Requirements for the part that carries a rubber buffer at the elbow of a handling arm:
- It bridges two parallel steel arms, 8 mm thick, whose inner faces are 124 mm apart.
- Each arm has two 6.6 mm holes, 40 mm apart, on a line 7.5 mm behind the buffer's seat. M6 x 20 screws come through them.
- The buffer is 50 mm across at its base, and has an M8 stud 14 mm long. It sits midway between the arms and must be supported over its whole base.
- The outer link, pushed by hand with 300 N at 1.52 m, presses the buffer with about 2.7 kN, within 7° of square to its seat.
- Dry hall.

The arm has two buffers, so 120 are needed a year.

In effect this is a short beam, 124 mm long, with 2.7 kN at its middle. A 60 x 15 mm flat bar of 6061-T6 is enough: the moment is 2,700 x 124 / 4 = 84 N m, and the section beside the M8 hole has (60 - 8) x 15² / 6 = 1,950 mm³, so 43 MPa.

Sixty millimetres of width supports the buffer's 50 mm base with 5 mm to spare each side. Fifteen of thickness takes the 14 mm stud in a plain through thread, and puts the end screws on the bar's middle line.

The bar is sawn, and both ends are faced to length, since they set the arms' distance. Each end has two M6 threads 14 mm deep; the screws reach 12 mm in.

The part in OpenSCAD (millimetres):

```openscad
// Buffer block.

$fn = 96;
eps = 0.01;

PITCH = 1;        // M6
TAP_DRILL = 5;    // M6
INNER = 100;
FORK_T = 12;
BLOCK_W = 60;
BLOCK_T = 15;
BLOCK_SCREWS = 40;
BLOCK_THREAD = 14;
FORK_OUT = INNER / 2 + FORK_T;

function pair(span) = [-span / 2, span / 2];

BLOCK_HOLES = [for (x = pair(BLOCK_SCREWS)) [x, BLOCK_T / 2]];

// Tapped at the major diameter, and drilled three pitches deeper.
// Opens at z = 0 and runs down.
module blind_thread(d, depth) {
    translate([0, 0, -depth])
        cylinder(d = d, h = depth + eps);
    translate([0, 0, -depth - 3 * PITCH])
        cylinder(d = TAP_DRILL, h = depth + 3 * PITCH + eps);
}

difference() {
    translate([-BLOCK_W / 2, 0, -FORK_OUT])
        cube([BLOCK_W, BLOCK_T, 2 * FORK_OUT]);

    translate([0, -eps, 0])
        rotate([-90, 0, 0])
            cylinder(d = 8, h = BLOCK_T + 2 * eps);

    // Threads in both ends
    for (p = BLOCK_HOLES, end = [0, 1])
        mirror([0, 0, end])
            translate([p[0], p[1], FORK_OUT])
                blind_thread(6, BLOCK_THREAD);
}
```
